- Keeps a small flanged ball bearing in its bracket, on the idle side of a robot's joint, and is seen from the front.
- Datum: the joint axis at the bracket's outer face.
- The bearing's flange stands on that face: 9.5 mm across, 0.9 mm high. Its inner ring, 4.3 mm across, turns against the bracket and must not be touched.
- A pivot screw with a 5.6 mm head passes through the middle.
- The bracket has two M2 threads opposite each other on a 14 mm circle.
- Axial load: 30 N, when the robot is held by one leg with the joint axis upright.
- Quantity: eight a year.

The disc has to press on the flange and on nothing that turns. A recess 9.7 mm across and 0.7 mm deep takes the flange, and a 7 mm centre hole leaves a lip over the bearing's outer ring. The same hole clears the screw head by 0.7 mm all round. A recess as deep as the flange is high, 0.9 mm, would land the disc on the bracket with 0 mm of squeeze, and leave a slightly thin flange loose. At 0.7 mm deep, the disc stands 0.2 mm off the bracket, and its screws pull it onto the flange.

Turning from 6061 bar suits this: seat, recess and rim come from one chucking and run true to each other. The disc is 19 mm across and 2 mm thick, which leaves 1.3 mm of metal outside the screw holes.

Eight 2.4 mm holes are then drilled in a jig on the 14 mm circle. Two take screws, and the full ring lets the disc go on in any of eight positions. The 30 N is shared by two M2 screws, 15 N each.

The model, in CadQuery:

```python
"""Pivot disc. Caps the flange of a front bearing."""

import cadquery as cq

M2_CLEAR = 2.4
HORN_PCD = 14
HORN_EYE = 7
RIM_D = 9.5
RIM_T = 0.9
DISC_GAP = 0.2  # the disc stands this far off the bracket, so that its screws press it onto the flange
DISC_D, DISC_T, DISC_RECESS = 19, 2, RIM_D + 0.2

disc = (
    cq.Workplane("XY", origin=(0, 0, DISC_GAP))  # z = 0 is the bracket's outer face
    .circle(DISC_D / 2)
    .extrude(DISC_T)
    .faces("<Z")
    .workplane(origin=(0, 0, 0))
    .cboreHole(HORN_EYE, DISC_RECESS, RIM_T - DISC_GAP)
    .faces("<Z")
    .workplane(origin=(0, 0, 0))
    .polarArray(HORN_PCD / 2, 0, 360, 8)
    .hole(M2_CLEAR)
)

result = disc
```
